We need the front closure of a jack's hydraulic unit. It clamps the reservoir tube, guides and seals the ram's rod, and stops the piston.

Datum: the tube's front end, measuring forward. The tube is 70 mm outside with a 67.6 mm bore. Inside it is the cylinder, with an M52 × 1.5 outside thread that ends at 6 mm; four notches in its end are 2.5 mm deep. The piston, 44.9 mm across, must stop at 6.5 mm, with a force of 132 kN. The rod is 25 mm. Oil leaving through the notches has to reach the space between cylinder and tube.

From 16.5 mm forward the lift arm's cheeks, 44 mm apart, straddle this part, and a cross pin lies at 22.6 mm. Annual need: 50,000.

One forging in C45 does all three jobs. The flange seats on the tube, and a 67.5 mm spigot with an O-ring enters it by 6.5 mm. The thread gives 10 mm of engagement; at 132 kN its shear is about 165 MPa.

The piston lands on an 8 mm floor, which sees about 117 MPa in shear and more in bending. The nut is therefore hardened and tempered to 30 HRC, and the floor should be proved by test.

Behind the floor a 56.5 mm relief collects the oil from the cylinder's notches. Four 3.5 mm holes lead it back through the spigot to the reservoir.

The hexagon is 36 mm across flats. Its corners come to under 42 mm and so pass between the arm's cheeks, and it ends at 22 mm, just short of the cross pin. It also lengthens the rod's guide and houses the rod seal. Spigot, thread and guide are turned in one chucking, so they run true; the guide is honed after hardening.

The model, in CadQuery:

```python
"""Top nut."""

import math
import cadquery as cq

RAM_D = 25
CYLINDER_THREAD = 52
SHELL_D = 70
SHELL_T = 1.2
SPIGOT_L = 6.5
SPIGOT_D = SHELL_D - 2 * SHELL_T - 0.1
SHELL_RING, SHELL_GROOVE = (65, 1.8), (2, 4.6)  # O-rings are (bore, cord), to ISO 3601; its groove, from the shoulder
ROD_GROOVE = (16, 19.15)
ROD_GROOVE_D = 29.3
NUT_DEPTH, NUT_FLOOR, NUT_H, NUT_AF, THREAD_RELIEF = 6.5, 8, 22, 36, 3
VENT_D, VENT_R, VENT_GROOVE = 3.5, 29, 56.5  # four holes join the cylinder's notches to the reservoir


def tan(degrees):
    return math.tan(math.radians(degrees))


def turned(profile, origin=(0, 0, 0)):
    """A round piece from its (radius, z) corners."""
    return cq.Workplane("XZ", origin=origin).polyline(profile).close().revolve(360, (0, 0, 0), (0, 1, 0))


def groove(outer, floor, span):
    return [(outer / 2, span[0]), (floor / 2, span[0]), (floor / 2, span[1]), (outer / 2, span[1])]


NUT_SPIGOT = [(SPIGOT_D / 2 - 0.4, -SPIGOT_L), (SPIGOT_D / 2, 0.8 - SPIGOT_L), *groove(SPIGOT_D, SHELL_RING[0], [-z for z in SHELL_GROOVE[::-1]]), (SPIGOT_D / 2, 0)]
NUT_GUIDE = RAM_D + 0.1
NUT_INSIDE = [(NUT_GUIDE / 2, NUT_H + 1), *groove(NUT_GUIDE, ROD_GROOVE_D, ROD_GROOVE[::-1]), (NUT_GUIDE / 2, NUT_DEPTH),
              *groove(CYLINDER_THREAD, VENT_GROOVE, (NUT_DEPTH, NUT_DEPTH - THREAD_RELIEF))[1:], (CYLINDER_THREAD / 2, -SPIGOT_L)]

rim, face = SHELL_D / 2, NUT_DEPTH + NUT_FLOOR

# Spigot and drafted rim
nut = turned([(0, -SPIGOT_L), *NUT_SPIGOT, (rim, 0), (rim - face * tan(4), face), (0, face)])
nut = nut.edges("%CIRCLE and >Z").fillet(3)

# Drafted hexagon
corner = NUT_AF / 2 / math.cos(math.pi / 6)
corners = [(corner * math.cos(math.radians(a)), corner * math.sin(math.radians(a))) for a in range(0, 360, 60)]
hexagon = cq.Sketch().polygon([*corners, corners[0]]).vertices().fillet(2)
nut = nut.union(cq.Workplane("XY", origin=(0, 0, face)).placeSketch(hexagon).extrude(NUT_H - face, taper=3.5))
nut = (
    nut.edges(cq.selectors.BoxSelector((-25, -25, face - 0.1), (25, 25, face + 0.1), boundingbox=True))
    .fillet(2)
    .edges(">Z")
    .fillet(1)
)

# Bore, rod groove and thread relief
nut = nut.cut(turned([*NUT_INSIDE, (CYLINDER_THREAD / 2, -2 * SPIGOT_L), (0, -2 * SPIGOT_L), (0, NUT_H + 1)]))

# Vents, with the drill's 118 degree point
depth = SPIGOT_L + NUT_DEPTH - 1
vent = turned(
    [(0, -1), (VENT_D / 2, -1), (VENT_D / 2, depth), (0, depth + VENT_D / 2 * tan(90 - 118 / 2))],
    origin=(VENT_R, 0, -SPIGOT_L),
)
for a in range(0, 360, 90):
    nut = nut.cut(vent.rotate((0, 0, 0), (0, 0, 1), a))

result = nut
```
